Backbone of a small vertical-axis wind rotor: it carries four cross arms with the blades, and turns with them.

Heights in mm from its lower end:
- Foot: a steel hub with a 39.5 mm bore, gripping from 3 to 34.5 and ending at 36.
- Arms: bores of 40.6 mm in hubs 32 high, centred at 63, 384, 705 and 1,026, headed 0°, 44°, 93° and 145°. Each clamps with two M8 screws, at 245° and 305° from its heading. All slide on from above.
- A rubber tube plug closes the top against rain.
- Storm: 300 N sideways at each arm, 11 above its hub's centre. Braking: 70 N m.
- Bending reverses once a turn, for years, and is worst just above the foot.
- The rotor must not reach its critical speed below 720 rpm, so stiffness low down and lightness high up both count.
- Outdoors, −20 to +40 °C.
- 2,000 a year.

A 40 mm precision tube passes the arms' bores with room for its coating, so I saw the rod from S355 tube, 1,047 mm long. Just above the foot the storm puts 1,200 N × 0.52 m on 4,560 mm³, or 137 MPa. Strength alone would allow less than the 6 mm wall; stiffness against whirling asks for it.

High up, mass does more harm than thickness does good. The top 400 mm are bored out to 36 mm, with a 30 mm taper below. That saves about 1.3 kg. At the start of the thin part the bending is down to 300 N × (0.069 + 0.390) m = 138 N m on 2,160 mm³, or 64 MPa.

The lower end is ground to 39.57 mm, to be shrunk into the foot. It then runs out over 5 mm to the full diameter, without a sharp step.

Where bending is worst there are no holes: the two lower arms' screws press on the thick wall. The 2 mm wall higher up would dent, so the upper arms' screws seat lightly in four countersunk 6.5 mm holes.

CAD program (OpenSCAD, mm):

```openscad
// Rod.

$fn = 96;
eps = 0.01;

CASE_TOP = 140;
ROD_PRESS = 0.07;
ROD_D = 40;  // EN 10305-1 precision tube, within 0.15
ROD_WALL = 6;  // its wall
// bored out: a stiff root and a light top raise the critical speed
ROD_TOP_BORE = 36;
ROD_TOP_L = 400;
ROD_TAPER_L = 30;
FOOT_H = 42;
FOOT_RECESS_H = 6;
FOOT_BORE = 39.5;
ROD_RUN_OUT = 5;
ROD_ABOVE = 10;  // over the top arm's tip studs
PLAIN_LEVELS = 2;  // where it bends most the rod has no holes: the screws of so many arms bear on its thick wall, at 12 N m
ROD_HOLE_D = 6.5;
ROD_SINK_D = 9;
ARM_Z = 220;
ARM_PITCH = 321;
ARM_TURNS = [0, 44, 93, 145];
HUB_STUD_Z = -8;
HUB_STUD_RISE = 7.5;
HUB_STUD_SADDLE_T = 4;
HORN_L = 31;
ARM_SCREW_SIDES = [245, 305];  // both on one side, so that they press the rod into the far side of the bore
BLADE_T = 1.2;
SADDLE_GLUE = 0.2;
TOP_LEVEL = len(ARM_TURNS) - 1;
ARM_SPAN = ARM_PITCH * TOP_LEVEL;
ROD_Z = CASE_TOP + FOOT_RECESS_H;
ROD_SEAT_D = FOOT_BORE + ROD_PRESS;
ROD_SEAT_L = FOOT_H - FOOT_RECESS_H;
ROD_L = ARM_Z + ARM_SPAN + ROD_ABOVE - ROD_Z;

// parting line of the arm's hub, and the height of its screws
ARM_MID = HUB_STUD_Z - (BLADE_T + SADDLE_GLUE + HUB_STUD_SADDLE_T + HORN_L / 2) * sin(HUB_STUD_RISE);

bore = ROD_D - 2 * ROD_WALL;
step = ROD_L - ROD_TOP_L;


// A round piece, from the corners (diameter, z) of its half section.
module turned(corners) {
    rotate_extrude()
        polygon([for (c = corners) [c[0] / 2, c[1]]]);
}


// A countersunk hole down from the origin, with a 90 degree sink.
module countersunk_hole(d, sink_d, depth) {
    translate([0, 0, -depth])
        cylinder(h = depth + eps, d = d);
    translate([0, 0, -sink_d / 2])
        cylinder(h = sink_d / 2 + eps, r1 = 0, r2 = sink_d / 2 + eps);
}


difference() {
    turned([
        [bore, 0], [ROD_SEAT_D, 0], [ROD_SEAT_D, ROD_SEAT_L],
        [ROD_D, ROD_SEAT_L + ROD_RUN_OUT], [ROD_D, ROD_L],
        [ROD_TOP_BORE, ROD_L], [ROD_TOP_BORE, step], [bore, step - ROD_TAPER_L]
    ]);

    // where each arm's screws meet the rod
    for (k = [PLAIN_LEVELS : TOP_LEVEL], side = ARM_SCREW_SIDES)
        rotate([0, 0, ARM_TURNS[k] + side])
            translate([ROD_D / 2, 0, ARM_Z + ARM_PITCH * k + ARM_MID - ROD_Z])
                rotate([0, 90, 0])
                    countersunk_hole(ROD_HOLE_D, ROD_SINK_D, ROD_WALL);
}
```
